A dust cartridge is cleaned by a burst of air blown down into its open top. This part spreads the burst, and also holds the rod from which the cartridge hangs.

- Datum: underside of the plate above the cartridge, on the cartridge's axis, z up. The plate's opening is 200 wide and must stay mostly free.
- A nozzle of 14 bore ends at z 45 and blows down with up to 160 N.
- The cartridge's bore is 214, from z -6 down.
- Four arms, 3 thick and square to each other, carry the part. Their inner ends are 18.1 from the axis, from z -16 to 12.
- An M8 rod comes up from below to z 4 and pulls the cartridge, about 3 kg, against its gasket.
- The rod is offered up unseen and may be 12 off the axis.
- 150 a year.

Blown straight down, the burst would miss the upper pleats. A 90° cone under the nozzle turns it outward: the line of its flank meets the cartridge's bore about 65 below the top. The point ends at z 35, 10 under the nozzle. At 44 across, the cone covers only 5 % of the plate's opening.

Below it a hub of 36 drops between the four arms with 0.1 to spare. The cone's rim overhangs the hub by 4 and rests on the arms, so the burst and the rod's pull press it onto its seat and do not hang on the welds.

The rod is found by feel, so the hub's lower end is a funnel, 32 wide at its mouth, that leads it into the thread. M8 engages over 12, and the thread runs 8 further so that the rod does not bottom before the gasket is tight.

All of this is round about one axis, so it is turned from S235 bar, which welds to the arms.

The model, in CadQuery:

```python
"""Pulse cone."""

import cadquery as cq

BREAK = 0.5  # chamfer on turned edges
TIE_ROD_D = 8
FUNNEL_D = 36
FUNNEL_MOUTH = 32
FUNNEL_L = 20
CONE_D = 44
CONE_TIP = 2
CONE_SEAT = 12
CONE_RIM = 2
CONE_THREAD = 20
CONE_DRILLED = 26
CONE_TOP, FUNNEL_THROAT = CONE_SEAT + CONE_RIM + (CONE_D - CONE_TIP) / 2, (FUNNEL_MOUTH - TIE_ROD_D) / 2 - FUNNEL_L  # both cones are of 90 degrees
M8 = (8, 1.25)


def bore(start, d, depth):
    return cq.Workplane("XY", origin=start).circle(d / 2).extrude(depth)


def tapped_hole(start, thread, length, drilled):
    """A blind thread, and the core hole that goes on beyond it."""
    core = round(thread[0] - thread[1], 1)
    return bore(start, core, drilled).union(bore(start, thread[0], length))


def turned(profile):
    """Revolves corners (radius, z) about z."""
    return cq.Workplane("XZ").polyline(profile).close().revolve(360, (0, 0), (0, 1))


hub, rim = FUNNEL_D / 2, CONE_D / 2
result = turned([
    (0, FUNNEL_THROAT), (M8[0] / 2, FUNNEL_THROAT), (FUNNEL_MOUTH / 2, -FUNNEL_L),
    (hub - BREAK, -FUNNEL_L), (hub, BREAK - FUNNEL_L), (hub, CONE_SEAT),
    (rim, CONE_SEAT), (rim, CONE_SEAT + CONE_RIM), (CONE_TIP / 2, CONE_TOP), (0, CONE_TOP),
]).cut(tapped_hole((0, 0, FUNNEL_THROAT), M8, CONE_THREAD, CONE_DRILLED))
```
